This rail closes the top of a robot's welded battery cage between two upright posts, 20 mm square, whose facing sides are 180 mm apart. Its top must lie level with the posts' tops, because the flange of the equipment bay above, 20 mm wide and 1.5 mm thick, rests along both. One M5 bolt, midway between the posts and on the rail's centreline, clamps the flange down; its nut goes on from below. Bumps put up to 200 N on the middle of the rail. The firm needs 40 a year, for use in damp air.

A 20 mm square tube matches the posts and gives the flange its full width to rest on. It is S235 with a 1 mm wall, sawn to 180 mm and welded between the posts. Paint over the welded cage keeps the damp off the steel.

The bolt settles the rest. Tightened across a hollow tube, it would pull the thin walls together. So the top wall has a 5.5 mm hole for the bolt, and the bottom wall an 8.2 mm hole that admits a spacer sleeve 8 mm across and 19 mm long. The sleeve stands under the top wall and ends flush with the bottom, where the nut bears on it. The same holes vent the tube during welding.

At this weakest section 200 N gives at most 9 N m. With the rounded corners and the larger hole below, the lower face has about 296 mm³ to bear it: 30 MPa, where S235 yields at 235.

CAD program (CadQuery, mm):

```python
"""Short cage rail."""

import cadquery as cq

CLEAR = {2: 2.4, 2.5: 2.9, 3: 3.4, 4: 4.5, 5: 5.5, 6: 6.6, 8: 9, 10: 11}
TUBE, TUBE_WALL, TUBE_R = 20, 1, 2
RING_Y = (10, 210, 670, 870)  # the cage's four rings
SLEEVE_D = {4: 6, 5: 8, 6: 8}


def tube(length, size, wall, r=TUBE_R):
    outer = cq.Workplane("XY").box(size, length, size).edges("|Y").fillet(r)
    inner = cq.Workplane("XY").box(size - 2 * wall, length, size - 2 * wall).edges("|Y").fillet(r - wall)
    return outer.cut(inner)


def sleeved_hole(body, m):
    """A sleeve enters through the lower wall and keeps the bolt from crushing the tube"""
    bolt = cq.Workplane("XY", origin=(0, 0, TUBE / 2)).circle(CLEAR[m] / 2).extrude(-TUBE_WALL)
    sleeve = cq.Workplane("XY", origin=(0, 0, -TUBE / 2)).circle((SLEEVE_D[m] + 0.2) / 2).extrude(TUBE_WALL)
    return body.cut(bolt).cut(sleeve)


def cage_rail(length):
    return sleeved_hole(tube(length, TUBE, TUBE_WALL), 5)


def make_short_cage_rail():
    return cage_rail(RING_Y[1] - RING_Y[0] - TUBE)


result = make_short_cage_rail()
```
